A toothed belt in a robot's forearm must not walk off the open end of its driven pulley. Nor can it be lifted over a fixed rim, because the motor gives too little slack. So the guard on this side has to come off for a belt change.

The pulley has 40 teeth of 3 mm pitch and is 37.4 mm across; the back of the running belt lies at 39.9 mm. Four M3 threads sit behind the pulley on a 24.5 mm circle, reached through its end face. A cable sleeve, 17.5 mm outside, passes through the middle and must not be touched. Speed reaches 3,470 rpm, and the room round the pulley's open end is about 77 mm across. We order for 300 robots, one in each.

The belt only brushes the guard, so a flat disc is enough. A diameter of 43 mm stands 1.5 mm above the belt's back and stays far inside the room.

The disc is 1 mm DC01, held by the same four screws that hold the pulley, so a belt change needs no further fastening. Its 3.2 mm holes fit the M3 screws closely and centre the disc to 0.1 mm, which keeps it true at 3,470 rpm. The 19 mm bore clears the cable sleeve by 0.75 mm all round. Between bore and screw holes 1.15 mm of steel remains; that is thin, but the button heads clamp it flat.

Laser cutting gives outline, bore and holes at once. The rim is tumbled until smooth, because a burr would saw into the belt, and zinc plated.

The part in FreeCAD (millimetres):

```python
"""J5 pulley flange."""

import math
import FreeCAD as App
import Part
from FreeCAD import Vector


def polar(r, angle):
    return Vector(r * math.cos(math.radians(angle)), r * math.sin(math.radians(angle)), 0)


def bolt_circle(d, count, first=0):
    return [polar(d / 2, first + 360 * k / count) for k in range(count)]


hollow, shaft = 19, 30  # hollow input: bore, outside
count = 4
thickness = 1

J5_RIM = 43

flange = Part.makeCylinder(J5_RIM / 2, thickness)
holes = [Part.makeCylinder(3.2 / 2, thickness + 2, p - Vector(0, 0, 1)) for p in bolt_circle((hollow + shaft) / 2, count)]
holes.append(Part.makeCylinder(hollow / 2, thickness + 2, Vector(0, 0, -1)))

result = flange.cut(holes)
Part.show(result)
```
